Inside a robot's forearm, a long shaft drives the last wrist axis through a tube with a 12 mm bore. Distances run from its rear tip. There it plugs into a socket with 18 involute teeth of module 0.4, 8 mm in mesh, which must come apart for repair. Two bearings, 8 × 12 × 3.5 mm, steady it in the tube from 204 and 414 mm on, and a flanged one sits at 618.5 to 622 mm. A bevel gear with 8 mm bore and a 2 mm keyway follows, from 622.5 to 632 mm, its key centred at 627 mm. Bearing and gear must not creep along the shaft. Peak torque is 0.46 Nm and top speed 6,000 rpm. 400 are made a year.

Every bore along the shaft is 8 mm, so it can be one plain diameter from end to end. Bright C45 bar is cut to 634.5 mm and ground centreless to 7.98 mm, which lets the bearings slide on and be bonded.

The spline's tips also come to 8 mm, so its teeth are hobbed into the bar without a thicker head. Behind them the hob runs out into a 6.16 mm neck, the weakest section: 0.46 Nm makes 10 MPa there. Over 0.62 m the shaft twists about 0.5°.

A shoulder would need thicker bar, turned down on both sides of it, and the shaft could no longer be ground in one pass from end to end. Two grooves for 0.8 mm snap rings hold the flanged bearing and the gear instead, one behind the bearing and one before the gear. An 8 mm long key seat drives the gear.

The part in CadQuery (millimetres):

```python
"""Centre shaft, along z. Its rear tip, from which the brief measures, lies at z = 36."""

import math
import cadquery as cq

FOREARM_L = 675
LEAD = 0.5  # lead-in chamfer
FIT = 0.02  # play of a sliding or bonded seat
KEY_W, KEY_L, KEY_GAP = 2, 8, 0.2  # the wrist trains' square keys, DIN 6885 A
KEYWAYS = {8: (KEY_W, 5)}  # by bore: width, and depth from the axis
BEARINGS = {"MF128": (8, 12, 3.5)}  # bore, outside, width

SHAFT_D = 8
MITRE_KEY, MITRE_BACK = 12, 17  # from the apex
MODULE, TEETH = 0.4, 18
SPLINE_TIP, SPLINE_L, SPLINE_RELIEF = 36, 8, 8  # where the shaft ends, the length in mesh, the hob's run-out
SPLINE_PLAY, SPLINE_FLOAT = 0.04, 1  # between the flanks, and along the axis
SNAP_WIRE = 0.8  # DIN 7993 A8


def polar(radius, angle):
    return (radius * math.cos(math.radians(angle)), radius * math.sin(math.radians(angle)))


def flipped(points):
    """Points of a plan or a side view, as seen from below or from the far side."""
    return [(x, -y) for x, y in points]


def ring(outer, inner, z0, z1):
    return cq.Workplane("XY", origin=(0, 0, z0)).circle(outer / 2).circle(inner / 2).extrude(z1 - z0)


def key_floor(d):
    return KEYWAYS[d][1] - KEY_GAP - KEY_W


def involute_half(module, teeth, radius, backlash):
    """Half the angle of a 20 degree tooth at a radius."""
    pitch, alpha = module * teeth / 2, math.radians(20)
    at = math.acos(min(1, pitch * math.cos(alpha) / radius))
    return math.degrees((math.pi * module / 2 - backlash) / (2 * pitch) + math.tan(alpha) - alpha - math.tan(at) + at)


def tooth_gap(teeth, z0, z1, module, backlash):
    """One tooth gap of a spline, on the x axis."""
    pitch = module * teeth / 2
    root = pitch - 1.25 * module
    foot = max(pitch * math.cos(math.radians(20)), pitch - module)
    flank = [polar(r, involute_half(module, teeth, r, backlash) - 180 / teeth) for r in (foot, pitch, pitch + 1.05 * module)]
    far = flipped(flank)
    return (
        cq.Workplane("XY", origin=(0, 0, z0))
        .moveTo(*flank[0])
        .threePointArc(flank[1], flank[2])
        .lineTo(pitch + 2 * module, 0)
        .lineTo(*far[2])
        .threePointArc(far[1], far[0])
        .lineTo(root, far[0][1] / 2)
        .lineTo(root, flank[0][1] / 2)
        .close()
        .extrude(z1 - z0)
    )


TURN_SNAPS = [FOREARM_L - MITRE_BACK - BEARINGS["MF128"][2] - SNAP_WIRE / 2, FOREARM_L - 6.3]  # behind the bearing, and before the mitre gear

shaft = (
    cq.Workplane("XY", origin=(0, 0, SPLINE_TIP))
    .circle((SHAFT_D - FIT) / 2)
    .extrude(FOREARM_L - 4.5 - SPLINE_TIP)
    .faces("|Z")
    .edges()
    .chamfer(LEAD)
)

key_seat = (
    cq.Workplane("YZ", origin=(key_floor(SHAFT_D), 0, FOREARM_L - MITRE_KEY))
    .slot2D(KEY_L, KEY_W, 90)
    .extrude(SHAFT_D / 2 - key_floor(SHAFT_D))
)
shaft = shaft.cut(key_seat)

for z in TURN_SNAPS:
    shaft = shaft.cut(ring(SHAFT_D, SHAFT_D - SNAP_WIRE, z - 0.45, z + 0.45))

# The neck behind the teeth
spline_end = SPLINE_TIP + SPLINE_L + SPLINE_FLOAT
shaft = shaft.cut(ring(MODULE * (TEETH + 4), MODULE * (TEETH - 2.6), spline_end, spline_end + SPLINE_RELIEF))

gap = tooth_gap(TEETH, SPLINE_TIP, spline_end, MODULE, SPLINE_PLAY)
for k in range(TEETH):
    shaft = shaft.cut(gap.rotate((0, 0, 0), (0, 0, 1), 360 * (k + 0.5) / TEETH))

result = shaft
```
